- Closes the front of a gripper between its three jaws, and keeps a loose cam and the jaws from falling out when the piston is removed.
- Datum: the housing's front face and axis. Nothing may stand above that face.
- Housing: a round recess 35.4 across and 1.5 deep, with three M3 tapped holes on a 25 mm circle, midway between the jaws.
- Jaws: at 120°, necks 10 wide passing through this plane. Their inner ends stand at radius 11 when closed and move outward 6.
- Cam: rises to 1.85 below the front face.
- Load: handling only; the piston stops elsewhere.
- Coolant mist and chips land on it.
- 2,000 a year.

With only handling loads, a flat plate is enough. I cut it from 1.5 mm stainless 304, which needs no plating against coolant and stays 0.35 mm clear of the cam. At 2,000 a year a laser does the outline without a stamping tool. The holes are countersunk in a jig, and tumbling takes off the burrs.

The plate is 35 across, 0.2 mm clear of the recess all round. Three notches let the jaws through: 10.6 wide, 0.3 mm clear on each side of a neck, and reaching in to radius 9.5, which is 1.5 mm inside the closed jaws. Their corners have R1.

The screws are countersunk, so that they stay flush. A 6.3 mm countersink at 90° in a 4.2 mm hole is 1.05 deep, which the sheet can hold. The least metal round it is 1.85 mm, toward the plate's rim.

The part in build123d (millimetres):

```python
"""Cover. z runs forward along the housing's axis from its rear face; the front face, the brief's datum, is at z = BODY_L."""

from build123d import *

BODY_L = 52
JAW_ANGLES = (300, 180, 60)
MOUNT_ANGLES = (0, 120, 240)
COVER_D = 35
COVER_T = 1.5
COVER_Z = BODY_L - COVER_T
NOTCH_W, NOTCH_AT, NOTCH_R = 10.6, 9.5, 1
SCREW_PCD = 25
SCREW_SINK_D = 6.3
SCREW_HOLE = 4.2
FROM_LEFT = (Align.MIN, Align.CENTER)


def turned(angles, x=0, z=0):
    return [Rot(0, 0, a) * Pos(x, 0, z) for a in angles]


def cover_outline():
    with BuildSketch() as outline:
        Circle(COVER_D / 2)
        with Locations(*turned(JAW_ANGLES, NOTCH_AT)):
            RectangleRounded(COVER_D, NOTCH_W, NOTCH_R, align=FROM_LEFT, mode=Mode.SUBTRACT)
    return outline.sketch


with BuildPart() as cover:
    with BuildSketch(Plane.XY.offset(COVER_Z)):
        add(cover_outline())
    extrude(amount=COVER_T)
    with Locations(*turned(MOUNT_ANGLES, SCREW_PCD / 2, BODY_L)):
        CounterSinkHole(SCREW_HOLE / 2, SCREW_SINK_D / 2, counter_sink_angle=90)

result = cover.part
```
